Two cranks rock the legs of a walking toy, one on each end of its drive shaft.

Datum: the outer face of the shaft's bush, on the shaft's axis, positive outward (mm).

- Shaft: steel hexagon, 3.0 across flats, ending at 5.5 with a 0.4 mm point. The crank is pushed on by a press and must stay on without a fastener.
- Leg bar: from 7.6 to 10.4, glass-filled nylon, with an upright slot 4.2 wide. The bar pivots 25 below the shaft and must swing 8° each way.
- The two cranks must stand half a turn apart, though the hexagon allows six positions. The press operator needs a way to see or hold this.
- Torque up to 105 mN m at 64 rpm; the joint in the slot runs without grease.
- The bush must be held in place by the crank's inner end.
- 200,000 a year.

The swing fixes the throw: 25 × sin 8° = 3.5 mm. At full torque the pin pushes with 105/3.5 = 30 N in mid-swing, and with about three times that if the leg is held near the end. On a 4 mm pin loaded 1.9 mm from its root that is up to 27 MPa, so plastic will do. Acetal slides dry in the nylon slot, and one moulding makes hub, disc and pin.

The hexagonal bore is 2.92 mm across flats, an interference of 0.08 mm, and has a lead-in at its mouth. It is blind, with its floor at 5.5 mm, so the press stops when the shaft's end meets the floor. The crank's hub then touches the bush and keeps it in.

The 12 mm disc ends 0.5 mm before the leg bar. It has one flat, 5 mm from the axis and parallel to the throw. The flats of two cranks lie in one plane only when the pins are opposed, so a straight-faced press nest sets the half turn.

The part in CadQuery (millimetres):

```python
"""Crank. X runs outward along the shaft from the shaft's middle; the brief's datum, the bush's outer face, is at x = 17. Is pressed on to the floor of its bore. The flats of both cranks lie in one plane only when they are opposed, and so clock them in the press."""

import math
import cadquery as cq

DRAFT = 1
RIB_DRAFT = 0.6
HEX_TIGHT = 0.08
LEAD_IN = 0.4  # chamfers of bores and pins
LEG_X = 29
THROW = 3.5
BAR_X = 4.4
BAR_T = 2.8
CRANK_PIN_D = 4
SHAFT_AF = 3
SHAFT_L = 45
BUSH_X = (12.7, 17)
CRANK_X = 24.1
CRANK_D = 12
CRANK_FLAT = 5
LEVER_X = LEG_X - BAR_X + BAR_T + 0.6


def tan(degrees):
    return math.tan(math.radians(degrees))


def across_corners(across_flats):
    return 2 * across_flats / math.sqrt(3)


def hex_plane(x):
    """A plane across the shaft, with the hexagon's first corner on +Z."""
    return cq.Workplane(cq.Plane(origin=(x, 0, 0), xDir=(0, 0, 1), normal=(1, 0, 0)))


disc, r, tip = CRANK_X - 2.4, CRANK_PIN_D / 2, LEVER_X - 0.3

# hub and disc, each widening outward by the draft
hub = [
    (BUSH_X[1], 0),
    (BUSH_X[1], 3.5),
    (disc, 3.5 + (disc - BUSH_X[1]) * tan(RIB_DRAFT)),
    (disc, CRANK_D / 2),
    (CRANK_X, CRANK_D / 2 + (CRANK_X - disc) * tan(RIB_DRAFT)),
    (CRANK_X, 0),
]
crank = cq.Workplane("XY").polyline(hub).close().revolve(360, (0, 0, 0), (1, 0, 0))

# flat on the disc
flat = (
    cq.Workplane("YZ", origin=(disc - 1, 0, 0))
    .center((CRANK_FLAT + CRANK_D) / 2, 0)
    .rect(CRANK_D - CRANK_FLAT, 2 * CRANK_D)
    .extrude(CRANK_X - disc + 2, taper=DRAFT)
)
crank = crank.cut(flat)

# crank pin
pin = [
    (disc + 1, 0),
    (disc + 1, r + 0.3),
    (CRANK_X, r + 0.3),
    (CRANK_X + 0.3, r),
    (tip - LEAD_IN, r),
    (tip, r - LEAD_IN),
    (tip, 0),
]
crank = crank.union(
    cq.Workplane("XZ", origin=(0, 0, THROW))
    .polyline(pin)
    .close()
    .revolve(360, (0, 0, 0), (1, 0, 0))
)

# hexagonal bore and its lead-in
bore_af = SHAFT_AF - HEX_TIGHT
bore = hex_plane(0).polygon(6, across_corners(bore_af)).extrude(SHAFT_L / 2)
lead_in = (
    hex_plane(BUSH_X[1] - 0.1)
    .polygon(6, across_corners(bore_af + 2 * LEAD_IN + 0.2))
    .workplane(offset=LEAD_IN + 0.2)
    .polygon(6, across_corners(bore_af - 0.2))
    .loft(ruled=True)
)
crank = crank.cut(bore).cut(lead_in)

result = crank
```
